A loose strip in the roof of a robot's electronics housing needs a support near its middle, so that it keeps its seal when someone leans on it with 300 N. The floor sheet below has a 4.5 mm hole, the strip has a 5 mm hole straight above it, both sheets are 2 mm thick, and the space between them is 77 mm high. The strip is taken off from above for service while the support stays on the floor, and 60 supports are needed a year.

Two sheets at a fixed distance with holes in line call for a plain column. I turn it from 12 mm bar in 6061-T6, faced to 77 mm, so its length alone sets the strip's height.

Both ends are tapped M4, 10 mm deep. A screw 10 mm long reaches 8 mm into the thread after the 2 mm sheet, two diameters, which suits aluminium that is opened for service. Separate threads top and bottom let the strip come off while the lower screw keeps the post standing.

The 300 N load presses on the ring between the strip's 5 mm hole and the post's chamfer, about 75 mm², 4 MPa. The diameter is therefore chosen for a steady foot and not for strength: 12 mm leaves a ring about 3 mm wide round the sheets' holes. Edges are chamfered 0.5 mm so they don't cut the paint, and the post is tumbled.

The model, in FreeCAD:

```python
"""Filler post, the support under the roof's loose strip. Its axis is z, which counts from the ground under the robot: the foot stands on the floor sheet at z = 403."""

import FreeCAD as App
import Part
from FreeCAD import Vector
import math

PITCH = {2: 0.4, 2.5: 0.45, 3: 0.5, 4: 0.7, 5: 0.8, 6: 1, 8: 1.25}
SHEET = 2
TOP_Z = 377
TOP_T = 4
CHASSIS_TOP = TOP_Z + TOP_T
RAIL = 20
DECK_TOP = 482
TRAY_Z = CHASSIS_TOP + RAIL
TRAY_TOP = TRAY_Z + SHEET
FILLER_POST_D = 12
FILLER_THREAD_L = 10


def rod(d, z0, z1, edge):
    shape = Part.makeCylinder(d / 2, z1 - z0, Vector(0, 0, z0))
    return shape.makeChamfer(edge, [e for e in shape.Edges if isinstance(e.Curve, Part.Circle)])


def below(points, z):
    return [App.Placement(Vector(x, y, z), App.Rotation(Vector(1, 0, 0), 180)) for x, y in points]


def blind_threads(part, places, d, depth):
    """Tapped holes, drilled three pitches deeper, with the drill's point."""
    core, floor = (d - PITCH[d]) / 2, -depth - 3 * PITCH[d]
    down = Vector(0, 0, -1)
    thread = Part.makeCylinder(d / 2, depth, Vector(0, 0, 0), down)
    drill = Part.makeCylinder(core, -depth - floor, Vector(0, 0, -depth), down)
    point = Part.makeCone(core, 0, core * math.tan(math.radians(20)), Vector(0, 0, floor), down)
    shape = thread.fuse([drill, point]).removeSplitter()
    for at in places:
        part = part.cut(shape.transformed(at.toMatrix()))
    return part


part = rod(FILLER_POST_D, TRAY_TOP, DECK_TOP - SHEET, 0.5)
top = App.Placement(Vector(0, 0, DECK_TOP - SHEET), App.Rotation())
part = blind_threads(part, [top, *below([(0, 0)], TRAY_TOP)], 4, FILLER_THREAD_L)

result = part
Part.show(result)
```
